We need a tie for the frame of a wheeled training station. Three go into each frame, so 75 a year. Each spans the 960 mm between two facing members, which are 40 mm square stainless steel tubes with a 2 mm wall; its ends meet their flat sides squarely. One tie also carries the middle of an equipment shelf, so its top must lie flush with its neighbours' tops, and nothing may hang below their undersides, 40 mm down. With jolts over door sills, that one sees 750 N at mid-span. The joints must not work loose after years of rolling between rooms. The station stays indoors and is cleaned with a damp cloth.

A joint that must never loosen, between stainless tubes, calls for a weld, so the tie is the same stainless 304 and is TIG welded at both ends. Square tube of 40 mm with a 2 mm wall comes flush top and bottom without packing.

At mid-span 750 N gives 750 × 960 / 4 = 180 Nm. On a section modulus of about 3,500 mm³ that is 51 MPa, far below the yield of 304, and the tube bends about 1 mm.

The piece is sawn square to 960 mm. Welding closes both ends against the neighbours' walls and would trap hot air, which blows through the last of the bead. One 4.5 mm hole in the underside, 60 mm from an end, lets it out where the moment is small. The tube is passivated with the finished frame.

CAD program (CadQuery, mm):

```python
"""Cross rail."""

import cadquery as cq

WIDTH = 1040
TUBE = 40
TUBE_WALL = 2
TUBE_CORNER = 3
INNER_X = WIDTH / 2 - TUBE
VENT, VENT_FROM_END = 4.5, 60  # lets the weld's hot air out


def tube(length):
    """Square tube along z, about its middle."""
    inside = TUBE - 2 * TUBE_WALL
    bore = cq.Workplane("XY").box(inside, inside, length).edges("|Z").fillet(TUBE_CORNER - TUBE_WALL)
    return cq.Workplane("XY").box(TUBE, TUBE, length).edges("|Z").fillet(TUBE_CORNER).cut(bore)


def rail(length):
    """A rail along z; its +y face lies on top in the frame, and stays plain. The vent, in the underside, is drilled before welding."""
    vent = (
        cq.Workplane("XZ", origin=(0, -TUBE / 2, length / 2 - VENT_FROM_END))
        .circle(VENT / 2)
        .extrude(-TUBE_WALL)
    )
    return tube(length).cut(vent)


result = rail(2 * INNER_X)
```
